The lid of a cable reel's electronics, which is also its control panel. A tablet stands on it.

Datum: the front pair of posts (x = 0, forward positive), the tray's rim (z = 0) and the middle.

- Tray below: its rim runs from x = -324 to +14, ±122 mm wide, with a 3 mm soft foam strip on it to be squeezed by a third.
- Four M4 posts end at z = 2, at x = 0 and -310, ±112 mm out.
- An M4 clinch nut goes into the panel's level front lip from below, at x = 98 in the middle.
- The reel's side plates leave an opening of ±129 mm, their tops at z = -6. Ahead of x = 59 their edges slope down to x = 148, z = -99.
- Controls for a standing operator, facing forward: two M22 buttons with 30 mm bezels, 32 mm deep, and an M22 emergency stop with a 40 mm head, 40 mm deep.
- A front plate's upper edge lies at x = 115, z = -64. No gap ahead of the controls may pass a 12 mm finger.
- Rain and splashes. 120 a year.

One sheet can be lid, console and shelf, with no joint for rain to enter over the tray. So it is laser-cut and bent from 2 mm 5052-H32, which bends tightly without cracking, and painted.

The flat top rests on the four posts at z = 2. That squeezes the 3 mm foam by 1 mm, whatever the screws' torque. The posts stand inside the foam, so their screws must be self-sealing ones, with an O-ring under the head. Skirts with 12 mm straight legs stiffen the long sides and hang into the opening, 2 mm clear of the side plates. A 30 mm flange closes the rear.

At the front the sheet turns down by 75 degrees for 58 mm. This face holds the controls in 22.3 mm holes, tilted a little toward the operator's eyes, and the stop's body still clears the tray's front wall. The stop sits 66 mm from the nearest button, so it is hit alone.

The sheet then turns level again for 30 mm and ends about 10 mm from the front plate.

A plain lip would miss the finger limit at both ends. Between the face, the lip and the side plates' slope a triangle would stay open that passes about 19 mm, not under 12. So the lip has a cheek turned up at each end, in line with the skirts: 32 mm high next to the face, and falling with the slope. Between the cheek and the leaning face about 9 mm stay open. The cheek stops 10 mm short of the lip's front edge, where it is still 11 mm high, as a press brake can't fold an edge that runs out to nothing. The triangle left there passes about 5 mm.

The part in CadQuery (millimetres):

```python
"""Top panel. The brief's datum lies at x = 140, y = 0, z = 522 here."""

import math
import cadquery as cq

SIDES = (-1, 1)
CLEAR = {2: 2.4, 2.5: 2.9, 3: 3.4, 4: 4.5, 5: 5.5, 6: 6.6, 8: 9}
CLINCH = {3: (4.2, 6.3, 1.5), 4: (5.4, 7.9, 2), 5: (6.4, 8.7, 2)}  # shank, body, height
SHEET, BEND_R = 2, 2
BARS = (-170, 140)
PANEL_W, PANEL_Z, PANEL_X, CONSOLE_ANGLE = 127, 524, (-240, 196), 75
PANEL_SKIRT = 12
BUTTONS = (-26, 42)
STOP_Y = -92
LIP_SCREW_X = 238
CHEEK_X = (217, 237)  # ends where it is still high enough to bend
SLOPE_TOP, SLOPE_FOOT = (199, 516), (288, 423)  # of the side plates' edges, in x and z
PANEL_POST_Y = 112

OUTER_R = BEND_R + SHEET
BEND_Z = PANEL_Z - BEND_R  # centre of the bends along the top
SIN, COS = math.sin(math.radians(CONSOLE_ANGLE)), math.cos(math.radians(CONSOLE_ANGLE))


def on_console(down, out):
    """x and z of a point down the sloping face and out from the centre of its upper bend."""
    return (PANEL_X[1] + down * COS + out * SIN, BEND_Z - down * SIN + out * COS)


def channel(x, z, leg, way):
    """A sheet across the panel with both sides bent up (way 1) or down (way -1); z is the height of the bends' centres."""
    flat = PANEL_W - OUTER_R
    inside = PANEL_W - SHEET
    outer_z, inner_z, end_z = z - way * OUTER_R, z - way * BEND_R, z + way * leg
    return (
        cq.Workplane("YZ", origin=(x[0], 0, 0))
        .moveTo(-PANEL_W, end_z)
        .lineTo(-PANEL_W, z)
        .tangentArcPoint((-flat, outer_z), relative=False)
        .lineTo(flat, outer_z)
        .tangentArcPoint((PANEL_W, z), relative=False)
        .lineTo(PANEL_W, end_z)
        .lineTo(inside, end_z)
        .lineTo(inside, z)
        .tangentArcPoint((flat, inner_z), relative=False)
        .lineTo(-flat, inner_z)
        .tangentArcPoint((-inside, z), relative=False)
        .lineTo(-inside, end_z)
        .close()
        .extrude(x[1] - x[0])
    )


w, (rear, front) = PANEL_W - SHEET - BEND_R, PANEL_X
lip_x, lip_bend_z = on_console(58, OUTER_R + BEND_R)  # centre of the lower bend
lip_z = lip_bend_z - BEND_R  # top of the lip

# rear flange, top, sloping face and lip in one section
body = (
    cq.Workplane("XZ")
    .moveTo(rear - OUTER_R, BEND_Z - 30)
    .lineTo(rear - OUTER_R, BEND_Z)
    .tangentArcPoint((rear, PANEL_Z + SHEET), relative=False)
    .lineTo(front, PANEL_Z + SHEET)
    .tangentArcPoint(on_console(0, OUTER_R), relative=False)
    .lineTo(*on_console(58, OUTER_R))
    .tangentArcPoint((lip_x, lip_z), relative=False)
    .lineTo(lip_x + 30, lip_z)
    .lineTo(lip_x + 30, lip_z - SHEET)
    .lineTo(lip_x, lip_z - SHEET)
    .tangentArcPoint(on_console(58, BEND_R), relative=False)
    .lineTo(*on_console(0, BEND_R))
    .tangentArcPoint((front, PANEL_Z), relative=False)
    .lineTo(rear, PANEL_Z)
    .tangentArcPoint((rear - BEND_R, BEND_Z), relative=False)
    .lineTo(rear - BEND_R, BEND_Z - 30)
    .close()
    .extrude(w, both=True)
)

# side skirts
body = body.union(channel(PANEL_X, BEND_Z, PANEL_SKIRT, -1))

# cheeks that keep fingers out at the lip's ends; their tops follow the side plates' slope
above_slope = (
    cq.Workplane("XZ")
    .polyline([SLOPE_TOP, SLOPE_FOOT, (SLOPE_FOOT[0], SLOPE_TOP[1])])
    .close()
    .extrude(PANEL_W + 1, both=True)
)
body = body.union(channel(CHEEK_X, lip_bend_z, 32, 1).cut(above_slope))

# screws into the posts
post_holes = (
    cq.Workplane("XY", origin=(0, 0, PANEL_Z + SHEET))
    .pushPoints([(x, s * PANEL_POST_Y) for x in BARS for s in SIDES])
    .circle(CLEAR[4] / 2)
    .extrude(-SHEET)
)

# buttons and stop on the sloping face
console = cq.Plane(origin=(front, 0, BEND_Z), xDir=(COS, 0, -SIN), normal=(SIN, 0, COS))
button_holes = (
    cq.Workplane(console)
    .workplane(offset=OUTER_R)
    .pushPoints([(28, y) for y in BUTTONS] + [(36, STOP_Y)])
    .circle(22.3 / 2)
    .extrude(-SHEET)
)

lip_hole = (
    cq.Workplane("XY", origin=(LIP_SCREW_X, 0, lip_z))
    .circle(CLINCH[4][0] / 2)
    .extrude(-SHEET)
)

result = body.cut(post_holes).cut(button_holes).cut(lip_hole)
```
